Design the lid for the electronics bay of an aircraft actuator. Mechanics take it off to reach the circuit boards, and it must keep water out. Measured from the centre of the bay's opening, which is 154 × 52 mm with 8.5 mm corners, a groove for a 1.5 mm rubber cord runs from 1 to 3 mm outside the opening's edge. The housing's side is 70 mm high, and the lid may take up to 90 mm each way along it. Nothing may stand out beyond that side, but the seat can be cut back by up to 2.5 mm; more would leave too thin a wall over a bore in the housing's front end. The lid carries none of the actuator's thrust. Yearly need: 120.

A flat plate is enough, since the groove is in the housing and the lid only has to press evenly on the cord. I laser-cut it from 2.5 mm aluminium, 171.6 × 70 mm, and let it lie flush in a seat of the same depth. No die has to be paid for.

The strip outside the groove is narrow: 6 mm above and below. That limits me to M2.5 countersunk screws, whose 5.6 mm heads, 31 mm from the centre line, stay 1.2 mm inside the edge. The countersink takes 1.35 mm of the thickness and leaves 1.15 mm of straight hole. Thirteen screws go round, none more than 36 mm from the next, so that the plate can't lift off the cord between them. The holes are drilled and countersunk in a jig after cutting.

The model, in FreeCAD:

```python
"""Yellow cover, the bay's lid. The centre of the bay's opening is at x = 92, y = 0; x runs along the housing, y up, and z outward from the seat."""

import FreeCAD as App
import Part
from FreeCAD import Vector

Z = Vector(0, 0, 1)
CLEARANCE = {2: 2.4, 2.5: 2.9, 3: 3.4, 4: 4.5, 5: 5.5, 6: 6.6, 8: 9}  # ISO 273, medium
COUNTERSINK = 2.24  # ISO 10642 head, as a multiple of the thread
SIDE = 70  # the square section
HALF = SIDE / 2
YELLOW_FROM, YELLOW_TO, COVER_T = 6, 178, 2.5
YELLOW_SCREWS = [(x, z) for x in (37, 73, 109, 145) for z in (-31, 31)] + [(x, z) for x in (10, 174) for z in (-17.5, 17.5)] + [(13, 31)]


def countersink(place, size, depth):
    head, hole = COUNTERSINK * size, CLEARANCE[size]
    profile = [(0, 0), (head / 2, 0), (hole / 2, (head - hole) / 2), (hole / 2, depth), (0, depth), (0, 0)]
    wire = Part.makePolygon([place + Vector(r, 0, -d) for r, d in profile])
    return Part.Face(wire).revolve(place, Z, 360)


x0 = YELLOW_FROM + 0.2
x1 = YELLOW_TO - 0.2
z0 = -HALF
z1 = HALF
screws = YELLOW_SCREWS

part = Part.makeBox(x1 - x0, z1 - z0, COVER_T, Vector(x0, z0, 0))
part = part.makeFillet(0.5, [e for e in part.Edges if e.BoundBox.ZLength > COVER_T / 2])
part = part.cut([countersink(Vector(x, z, COVER_T), 2.5, COVER_T) for x, z in screws])

result = part
Part.show(result)
```
